This part stands on an indexer's gearbox and carries its vertical rotor. Heights are from the gearbox top. Below it is a 66 mm bore, 47 mm deep, with six M5 holes on a 76 mm circle around it. A 15 mm plate with an 88.1 mm hole lies on the gearbox and must be centred by this part. The rotor runs in two angular contact bearings, 40 × 52 × 7 mm, with their lower faces at −32 and +53 mm. Between them the rotor's spacer is 44 mm across. A cap with an M55×1 spigot, 7 mm long, closes the top at +70 mm. The worst loads are 190 N sideways at +155 mm and 1,107 N at −71 mm. Oil splashes below. Fifty are made a year.

Both bearings and the gearbox must share one axis, so I put the two seats and the spigot on one piece and grind them in one holding. It is turned from hollow C45 bar and blackened.

Each bearing goes in from its own end against a shoulder. The 49 mm bore between them leaves 1.5 mm of shoulder and clears the spacer. The shoulders are 78 mm apart, a length to which the rotor's spacer can be matched for preload. M55×1 is wider than the bearing, which drops through it.

The 65.98 mm spigot has an O-ring. The 88 mm flange is 11 mm thick, so it stays below the plate's top while centring it. If both loads add, the joint sees 190 × 0.155 + 1,107 × 0.071 = 108 N m, or about 950 N on the worst of six M5 screws. Their heads are sunk 5.5 mm. Six more 5 mm holes take jacking screws.

CAD program (CadQuery, mm):

```python
"""Neck."""

from math import hypot
import cadquery as cq

CLEAR = {2: 2.4, 2.5: 2.9, 3: 3.4, 4: 4.5, 5: 5.5, 6: 6.6, 8: 9, 10: 11}
RELIEF_W = 2  # thread reliefs
EDGE, LEAD_IN = 0.3, 0.8  # chamfers
GROOVE_W = 2.7
GROOVE_DEPTH = 1.55
NECK_D, NECK_H, NECK_TAIL = 60, 70, -32
NECK_FLANGE_D, NECK_FLANGE_T, NECK_PCD = 88, 11, 76
NECK_SPIGOT_D, NECK_SPIGOT_L, NECK_RING_Z = 66, 13, -6
NECK_SINK_D = 9.5
NECK_SINK = 5.5
NECK_BORE = 49
CAP_THREAD = 55
CAP_SPIGOT = 7
THIN_OD = 52
THIN_B = 7
THIN_SPAN = 85


def stepped(start, steps, bore=False):
    """(radius, z) points of a stepped shaft or bore. Each step is (diameter, where it ends, chamfer on its free edges)."""
    way, points = -1 if bore else 1, []
    for k, (d, end, c) in enumerate(steps):
        for z, other, along in ((start, k - 1, 1), (end, k + 1, -1)):
            rise = way * (d - steps[other][0]) / 2 if 0 <= other < len(steps) else c
            size = min(c, rise)
            corner = [(d / 2 - way * size, z), (d / 2, z + along * size)][::along] if size > 0 else [(d / 2, z)]
            points += [p for p in corner if not points or hypot(p[0] - points[-1][0], p[1] - points[-1][1]) > 1e-6]
        start = end
    return points


def outline(start, outside, inside):
    """The half section of a turned piece."""
    return stepped(start, outside) + stepped(start, inside, bore=True)[::-1]


def ring_groove(d, z):
    return [(d, z - GROOVE_W / 2, 0.2), (d - 2 * GROOVE_DEPTH, z + GROOVE_W / 2, 0)]


def female_relief(d, end):
    return d + 0.4, end, 0


NECK_SEATS = (NECK_TAIL + THIN_B, NECK_TAIL + THIN_SPAN)  # the bearings' shoulders
NECK_FIT = NECK_SPIGOT_D - 0.02
NECK_OUTLINE = outline(NECK_TAIL, [(NECK_D, -NECK_SPIGOT_L, 0.5), (NECK_FIT, -NECK_SPIGOT_L + 2, LEAD_IN),
                                   *ring_groove(NECK_FIT, NECK_RING_Z), (NECK_FIT, 0, 0.2),
                                   (NECK_FLANGE_D, NECK_FLANGE_T, 0.5), (NECK_D, NECK_H, EDGE)],
                       [(THIN_OD, NECK_SEATS[0], 0.5), (NECK_BORE, NECK_SEATS[1], 0.2),
                        (THIN_OD, NECK_H - CAP_SPIGOT - 0.5 - RELIEF_W, 0.5),
                        female_relief(CAP_THREAD, NECK_H - CAP_SPIGOT - 0.5), (CAP_THREAD, NECK_H, EDGE)])

neck = (
    cq.Workplane("XZ")
    .polyline(NECK_OUTLINE)
    .close()
    .revolve(360, (0, 0, 0), (0, 1, 0))
    .copyWorkplane(cq.Workplane("XY", origin=(0, 0, NECK_FLANGE_T)))
    .polarArray(NECK_PCD / 2, 0, 360, 6)
    .cboreHole(CLEAR[5], NECK_SINK_D, NECK_SINK, NECK_FLANGE_T)
    .polarArray(NECK_PCD / 2, 30, 360, 6)
    .hole(5, NECK_FLANGE_T)
)

result = neck
```
